- Links shoulder and elbow of a 12 kg welding robot; it hangs on one side of both joints.
- Datum: shoulder axis, and the plane of both reducers' output faces. The elbow axis is parallel, 614 mm above.
- Shoulder output: 128 mm pilot, 3 mm deep, nine M10 on a 98 mm circle. Elbow output: 96 mm pilot, 3 mm deep, six M10 on 70 mm. Each screw clamps with 48 kN through a 23 mm washer.
- Peak torque: 1,600 N m at the shoulder, 750 N m at the elbow, and 1,600 N m of swing, which bends the arm sideways.
- End buffers, 25 mm across, lie 26 mm inward of the plane: at radius 113 mm round the shoulder and 94 mm round the elbow.
- A cable guard on the outer side: four M6, 66 × 96 mm, centred 305 mm up and 42 mm back. Under it two cable tie mounts, each on one M5, 40 mm above and below its centre.
- A 6 mm home pin at each joint, in reamed holes: 112 mm from the shoulder axis, 68° below straight ahead; and 20 mm behind and 101 mm below the elbow axis.
- Every kilogram loads the shoulder motor. 4,000 a year.

Sideways bending and twisting ask for a closed box, and low mass asks for aluminium. A356 poured in a gravity die round a sand core gives both at this volume.

The box is about 100 mm wide and 61 mm deep at its waist, with 8 mm walls. Two 52 mm openings in the inner wall carry the core. They would weaken the arm where the swing bends it, so that wall is 24 mm thick along them and the arm's edges beside them are solid. I estimate 55 MPa at their rims, still to be tested.

Each hub has an 18 mm wall under its screws. The washers press on it with 48,000 / 320 mm² = 150 MPa.

The stop dogs are cast on where the wall is thicker, and the elbow's is cored. The hub faces are milled from one side, the screw seats and guard pad from the other.

CAD program (build123d, mm):

```python
"""Lower arm. x points forward, y inward and z up to the elbow; the origin lies on the shoulder axis, and the plane of the output faces is y = -90."""

import functools
import math
from collections import namedtuple
from build123d import *

X, Y, Z = Vector(1, 0, 0), Vector(0, 1, 0), Vector(0, 0, 1)
LOWER_ARM_L = 614
STOCK = 2.5  # on cast faces that are machined
DRAFT = 1.5
LEAD = 0.5  # lead-in chamfers
PITCH = {3: 0.5, 4: 0.7, 5: 0.8, 6: 1, 8: 1.25, 10: 1.5, 12: 1.5, 16: 2}
CLEAR = {3: 3.4, 4: 4.5, 5: 5.5, 6: 6.6, 8: 9, 10: 11, 16: 18}
HOME_PIN = 6
MARK_SCREWS = 16
Seat = namedtuple("Seat", "at way d depth cored above island", defaults=(0, 0, STOCK + 1, 0))  # a bore, or a round facing
Facing = namedtuple("Facing", "at way wide high corner above", defaults=(25, STOCK + 1))
Holes = namedtuple("Holes", "spots way d depth thread sink reamed above", defaults=(0, None, False, 0))


def plane_at(at, way):
    """A sketch plane that looks along way."""
    way = Vector(way).normalized()
    across = Y if abs(way.X) > 0.5 else X
    return Plane(at, x_dir=across - way * across.dot(way), z_dir=way)


def place(at, way):
    return Location(plane_at(at, way))


def side_plane(y):
    """For outlines in (X, Z); it looks to the robot's right."""
    return Plane.XZ.offset(-y)


def polar(radius, angle):
    return radius * math.cos(math.radians(angle)), radius * math.sin(math.radians(angle))


def circle_of(at, way, pcd, count, start=0):
    return [plane_at(at, way).from_local_coords(polar(pcd / 2, start + 360 * k / count)) for k in range(count)]


def grid_of(at, way, wide, high):
    return [plane_at(at, way).from_local_coords((u * wide / 2, v * high / 2)) for u, v in ((1, 1), (-1, 1), (-1, -1), (1, -1))]


def tapped(spots, way, size, thread, above=0):
    """Blind tapped holes, drilled three pitches deeper."""
    return Holes(spots, way, size, thread + 3 * PITCH[size], thread, above=above)


def tapped_through(spots, way, size, wall, above=0):
    return Holes(spots, way, size, wall, wall, above=above)


def reamed(spots, way, d, depth, above=0):
    return Holes(spots, way, d, depth, reamed=True, above=above)


def oblong(x0, y0, x1, y1, radius):
    return [(x1, y1, radius), (x0, y1, radius), (x0, y0, radius), (x1, y0, radius)]


def sector(inner, outer, start, end, radius):
    """An outline with two radial sides."""
    return [(*polar(r, angle), radius) for r, angle in ((inner, start), (outer, start), (outer, end), (inner, end))]


def corner_ways(corners):
    """For each corner (x, y, radius) of a counterclockwise outline: its point, radius, the ways in and out, and the turn."""
    points = [Vector(c[0], c[1]) for c in corners]
    for k, point in enumerate(points):
        into, out = (point - points[k - 1]).normalized(), (points[(k + 1) % len(points)] - point).normalized()
        yield point, corners[k][2], into, out, math.atan2(into.cross(out).Z, into.dot(out))


def grown(corners, by):
    """The same outline, larger all round."""
    moved = []
    for point, radius, into, out, turn in corner_ways(corners):
        point += (into + out).cross(Z) * (by / (1 + into.dot(out)))
        moved.append((point.X, point.Y, radius and max(radius + math.copysign(1, turn) * by, 1.5)))
    return moved


def outline(corners, plane=Plane.XY):
    """A sketch of straight lines and corner radii."""
    edges, ends = [], []
    for point, radius, into, out, turn in corner_ways(corners):
        reach = radius * math.tan(abs(turn) / 2)
        ends.append((point - into * reach, point + out * reach))
        if radius:
            edges.append(Edge.make_tangent_arc(ends[-1][0], into, ends[-1][1]))
    edges += [Edge.make_line(a[1], b[0]) for a, b in zip(ends, ends[1:] + ends[:1]) if (a[1] - b[0]).length > 1e-6]
    face = Face(Wire.combine(edges)[0])
    return plane * (face if face.normal_at().Z > 0 else -face)


def tiers(corners, plane, levels):
    """A drafted body: the outline at each (height, growth) above the plane."""
    return Solid.make_loft([outline(grown(corners, by), plane.offset(h)).outer_wire() for h, by in levels], ruled=True)


def slope(height, angle=DRAFT):
    return abs(height) * math.tan(math.radians(angle))


def pad(corners, plane, depth, angle=DRAFT):
    """A cast pad with its top on the plane, which widens toward its root."""
    return tiers(corners, plane, [(0, 0), (-depth, slope(depth, angle))])


def boss(at, way, d, depth, angle=2 * DRAFT):
    """A round pad with its top at at; with a negative angle, a cored hole."""
    return Solid.make_cone(d / 2, d / 2 + depth * math.tan(math.radians(angle)), depth, plane_at(at, -way))


def rod(at, way, d, length):
    return Solid.make_cylinder(d / 2, length, plane_at(at, way))


def flowing(rows, section, count=16):
    """A smooth body through rows of sizes, on curves that never overshoot them; section draws one row."""
    rates = [[(v - u) / (b[0] - a[0]) for u, v in zip(a, b)] for a, b in zip(rows, rows[1:])]
    slopes = [rates[0], *([2 * p * q / (p + q) if p * q > 0 else 0 for p, q in zip(a, b)] for a, b in zip(rates, rates[1:])), rates[-1]]
    wires = []
    for i in range(count):
        s = rows[0][0] + i * (rows[-1][0] - rows[0][0]) / (count - 1)
        k = max(j for j in range(len(rows) - 1) if rows[j][0] <= s)
        h = rows[k + 1][0] - rows[k][0]
        t = (s - rows[k][0]) / h
        sizes = [(1 + 2 * t) * (1 - t) ** 2 * a + t * (1 - t) ** 2 * h * p + t * t * (3 - 2 * t) * b + t * t * (t - 1) * h * q
                 for a, b, p, q in zip(rows[k], rows[k + 1], slopes[k], slopes[k + 1])]
        wires.append(section(*sizes).outer_wire())
    return Solid.make_loft(wires)


def half_section(points):
    """The sketch of a turned piece, from (radius, z) or (radius, z, corner radius)."""
    return outline([(*p, 0)[:3] for p in points], Plane.XZ)


def spun(points, at, way):
    return place(at, way) * Solid.revolve(half_section(points), 360, Axis.Z)


def cutters(cut):
    """The metal that a facing, a seat or a pattern of holes takes away."""
    if isinstance(cut, Facing):
        sketch = outline(oblong(-cut.wide / 2, -cut.high / 2, cut.wide / 2, cut.high / 2, cut.corner), plane_at(cut.at, cut.way))
        return [Solid.extrude(sketch, cut.way * cut.above)]
    r = cut.d / 2
    if isinstance(cut, Seat):
        wall = [(r, -cut.depth), (r, -LEAD), (r + LEAD, 0), (0, 0)] if cut.depth else [(r, 0), (r, cut.above), (cut.island / 2, cut.above)]
        return [spun([(cut.island / 2, -cut.depth), *wall], cut.at, cut.way)]
    wall = [(r, -cut.depth)]
    if 0 < cut.thread < cut.depth:
        core = r - PITCH[cut.d] / 2
        wall = [(core, -cut.depth), (core, -cut.thread), (r, -cut.thread)]
    if cut.sink:
        wall += [(r, -cut.sink[1]), (cut.sink[0] / 2, -cut.sink[1])]
    section = [(0, -cut.depth), *wall, (wall[-1][0], cut.above), (0, cut.above)]
    return [spun(section, spot, cut.way) for spot in cut.spots]


def machine(features):
    """Cuts the features into the piece that is being built: faces first, then bores, then holes."""
    for kind in (Facing, Seat, Holes):
        if metal := [solid for cut in features if isinstance(cut, kind) for solid in cutters(cut)]:
            add(metal, mode=Mode.SUBTRACT)


ORIGIN = (0, 0, 0)
MARK_HOLES = circle_of(ORIGIN, Z, MARK_SCREWS, 2)


def mark_threads(*seats):
    return tapped([seat.from_local_coords(hole) for seat in seats for hole in MARK_HOLES], seats[0].z_dir, 3, 7)


Frame = namedtuple("Frame", "od pilot pcd screw ring out out_pcd out_count")
LARGE = Frame(176, 144, 160, 8, 145, 128, 98, 9)
SMALL = Frame(140, 110, 126, 6, 114, 96, 70, 6)
OUTPUT_FACE = 105
OUTPUT_PILOT = 3
OUTPUT_WALL = 18
HUB_WASHER = (10.5, 23, 2.5)  # spreads a hub screw's 48 kN to 150 MPa on the aluminium arm
MOTOR_FACE_Y = 15
HUB_FACE_Y = MOTOR_FACE_Y - OUTPUT_FACE + OUTPUT_PILOT


def hub_seats(name, at, way, frame, face_d):
    """What a link gives a reducer's output: a pilot in the face at at, and a bolt ring with a grease vent behind it."""
    floor = Vector(at) - way * OUTPUT_PILOT
    return {
        f"{name} hub face": Seat(at, way, face_d),
        f"{name} hub pilot": Seat(at, way, frame.out, OUTPUT_PILOT, 0, 0),
        f"{name} hub screws": Holes(circle_of(floor, way, frame.out_pcd, frame.out_count), way, CLEAR[10], OUTPUT_WALL + STOCK),
        f"{name} grease vent": tapped_through([floor], way, 10, OUTPUT_WALL + STOCK),
        f"{name} screw face": Seat(floor - way * OUTPUT_WALL, -way, frame.out_pcd + HUB_WASHER[1] + 1),
    }


DOG_FACES = (109, 125)
BUFFER_Y = -64
L_HOME_R, L_HOME_ANGLE = 112, -68
L_HOME = side_plane(0).from_local_coords(polar(L_HOME_R, L_HOME_ANGLE))
ARM_PARTING, ARM_WALL, ARM_FACE = -122, 8, -108
ARM_ROWS = [  # height, back, front, outer side, inner side
    (0, -90, 90, -144, -93), (60, -94, 67, -152, -96), (118, -95, 31, -162, -103), (171, -95, 12, -168, ARM_FACE), (233, -95, 6, -169, ARM_FACE),
    (340, -95, 5, -169, ARM_FACE), (418, -88, 12, -168, ARM_FACE), (500, -72, 36, -158, -103), (565, -65, 53, -148, -96), (LOWER_ARM_L, -55, 55, -140, -93)]
ARM_HUBS = [(0, 93, 76, -150), (LOWER_ARM_L, 59, 48, -146)]  # height, radius, radius of the well for the screws, outer side
ARM_OPENINGS, ARM_OPENING_D = [(-44, 228), (-41, 410)], 52
ARM_BAND, ARM_BAND_T, ARM_BAND_LEAN = oblong(-110, ARM_OPENINGS[0][1] - 35, 80, ARM_OPENINGS[1][1] + 45, 0), 24, 70
ARM_SOLID_EDGE = [(20, 22, 30), (20, -22, 30), (95, -145, 0), (95, 145, 0)]  # from the opening's middle
ARM_SPARE_HOLES = [(-9, 298), (-17, 285), (-17, 266), (-9, 253), (-71, 306), (-81, 297), (-71, 285), (-71, 266), (-81, 253), (-12, 196)]
DOG_Y = BUFFER_Y + 10
DOG = [(*polar(radius, DOG_FACES[face]), 3) for radius, face in ((100, 0), (137, 0), (148, 1), (100, 1))]
ELBOW_DOG_FACES = (243, 265)  # of the elbow's stop dog, in degrees from X toward Z, as DOG_FACES is for the shoulder's
ELBOW_DOG = [(x, LOWER_ARM_L + z, r) for x, z, r in sector(80, 156, *ELBOW_DOG_FACES, 5)]
BACK_PAD = oblong(-104, 230, -84, 324, 8)
HOLE_PADS = [oblong(-10, 243, 8, 308, 7), oblong(-97, 243, -79, 308, 7)]  # the edges swell round the accessory holes
ARM_BOSS = Vector(20, -99, 508)  # for a cable clip, with a blanking screw
DOG_HOLES = [(0, 114, 121), (0, 135, 121), *((LOWER_ARM_L, radius, angle) for radius in (114, 137) for angle in (248, 260))]  # height of the hub, radius, angle
ARM_MARKS = [Plane(side_plane(DOG_Y).from_local_coords(polar(radius, angle)) + Z * z, x_dir=Plane.XZ.from_local_coords(polar(1, angle)), z_dir=Y)
             for z, radius, angle in ((0, 122, 113), (LOWER_ARM_L, 136, 254))]
U_HOME = Vector(-20, 0, -101)
ARM_PAD_Y, GUARD_X, GUARD_Z, GUARD_L = -172, -42, 305, 120
GUARD_SCREWS = grid_of((GUARD_X, ARM_PAD_Y, GUARD_Z), -Y, 66, 96)
GUARD_PADS = [GUARD_Z + v * (GUARD_L / 2 - 15) for v in (-1, 1)]
ARM_TIES = [Vector(GUARD_X, ARM_PAD_Y, GUARD_Z + v * 40) for v in (-1, 1)]
ARM_CUTS = {
    **hub_seats("L", (0, HUB_FACE_Y, 0), Y, LARGE, 2 * ARM_HUBS[0][1] + 4),
    **hub_seats("U", (0, HUB_FACE_Y, LOWER_ARM_L), Y, SMALL, 2 * ARM_HUBS[1][1] + 4),
    "accessory holes": tapped([(x, ARM_FACE, z) for x, z in ARM_SPARE_HOLES], Y, 6, 12, 0.5),
    "dog holes": tapped([side_plane(DOG_Y).from_local_coords(polar(radius, angle)) + Z * z for z, radius, angle in DOG_HOLES], Y, 4, 8),
    "mark screws": mark_threads(*ARM_MARKS),
    "boss screw": tapped([ARM_BOSS], Y, 6, 12),
    "drains": Holes([(x - 16, ARM_ROWS[4][3], z + v * 9) for x, z in ARM_OPENINGS for v in (-1, 1)], -Y, CLEAR[6], ARM_WALL + 2),
    "guard pad": Facing((GUARD_X, ARM_PAD_Y, GUARD_Z), -Y, 190, GUARD_L + 6),
    "guard screws": tapped(GUARD_SCREWS, -Y, 6, 13),
    "tie mounts": tapped_through(ARM_TIES, -Y, 5, 12),
    "L home pin hole": reamed([L_HOME + Y * (HUB_FACE_Y - 3)], Y, HOME_PIN, HUB_FACE_Y - ARM_PARTING),
    "U home pin hole": reamed([U_HOME + Vector(0, DOG_Y, LOWER_ARM_L)], Y, HOME_PIN, 12),
}


def arm_section(z, back, front, outer, inner, wall=0):
    near, far = slope(inner - ARM_PARTING, 4), slope(outer - ARM_PARTING, 4)
    corners = [(front, ARM_PARTING, 0), (front - near, inner, 9), (back + near, inner, 9), (back, ARM_PARTING, 0), (back + far, outer, 14), (front - far, outer, 14)]
    return outline(grown(corners, -wall), Plane.XY.offset(z))


def arm_room():
    """The hollow, with the two openings that carry its core."""
    with BuildPart() as room:
        add(flowing(ARM_ROWS, functools.partial(arm_section, wall=ARM_WALL)))
        extrude(outline(oblong(-120, 52, 100, LOWER_ARM_L - 42, 0), Plane.XZ), 200, mode=Mode.INTERSECT)
        add([rod(Z * z, -Y, 2 * (well + 12), 200) for z, _, well, _ in ARM_HUBS], mode=Mode.SUBTRACT)
        add([pad(oblong(-110, low, 80, high, 0), side_plane(ARM_FACE - ARM_WALL - 1), 30, 30) for low, high in ((40, 140), (455, 595))], mode=Mode.SUBTRACT)  # a thicker wall under the dogs
        add(pad(ARM_BAND, side_plane(ARM_FACE - ARM_BAND_T), ARM_BAND_T - ARM_WALL + 2, ARM_BAND_LEAN), mode=Mode.SUBTRACT)
        for x, z in ARM_OPENINGS:
            mouth = Vector(x, ARM_FACE + 4, z)
            edge = Solid.extrude(outline(ARM_SOLID_EDGE, Plane.XZ), Y * -80) - rod(ORIGIN, -Y, ARM_OPENING_D - 2, 80)
            add([Pos(mouth) * Rot(0, turn, 0) * edge for turn in (0, 180)], mode=Mode.SUBTRACT)
            add(rod(mouth, -Y, ARM_OPENING_D, ARM_BAND_T + 5))
        add(pad(grown(ELBOW_DOG, -10), side_plane(DOG_Y - 15), ARM_PARTING - DOG_Y + 10, 2))
    return room.part


@functools.cache
def lower_arm_casting():
    face, floor = HUB_FACE_Y + STOCK, HUB_FACE_Y - OUTPUT_PILOT - OUTPUT_WALL - STOCK
    with BuildPart() as arm:
        add(flowing(ARM_ROWS, arm_section))
        add([spun([(0, outer), (r - 1.5, outer, (r - well) / 2), (r, ARM_PARTING), (r - 1.5, face, 4), (0, face)], Z * z, Y) for z, r, well, outer in ARM_HUBS])
        add([spun([(0, -180), (well + 3, -180), (well, floor, 2), (0, floor)], Z * z, Y) for z, _, well, _ in ARM_HUBS], mode=Mode.SUBTRACT)
        add(pad(DOG, side_plane(DOG_Y), ARM_FACE - DOG_Y, 4))
        add(pad(ELBOW_DOG, side_plane(DOG_Y), ARM_FACE - DOG_Y - 1, 2))
        add(pad(sector(80, L_HOME_R + 11, L_HOME_ANGLE - 6, L_HOME_ANGLE + 6, 7), side_plane(HUB_FACE_Y - 3), ARM_PARTING - HUB_FACE_Y + 3, 3))  # ear for the home pin
        add([tiers(corners, side_plane(ARM_PARTING), [(ARM_PARTING - ARM_FACE + 0.6, -0.8), (0, 0), (30, -5)]) for corners in HOLE_PADS])
        add(boss(ARM_BOSS, Y, 14, 8))
        add(pad(BACK_PAD, side_plane(ARM_PARTING - 36), 36, 3))
        add([pad(oblong(GUARD_X - 40, z - 15, GUARD_X + 40, z + 15, 8), side_plane(ARM_PAD_Y - STOCK), 14) for z in GUARD_PADS])
        add(arm_room(), mode=Mode.SUBTRACT)
    return arm.part


with BuildPart() as arm:
    add(lower_arm_casting())
    machine(ARM_CUTS.values())

result = arm.part
```
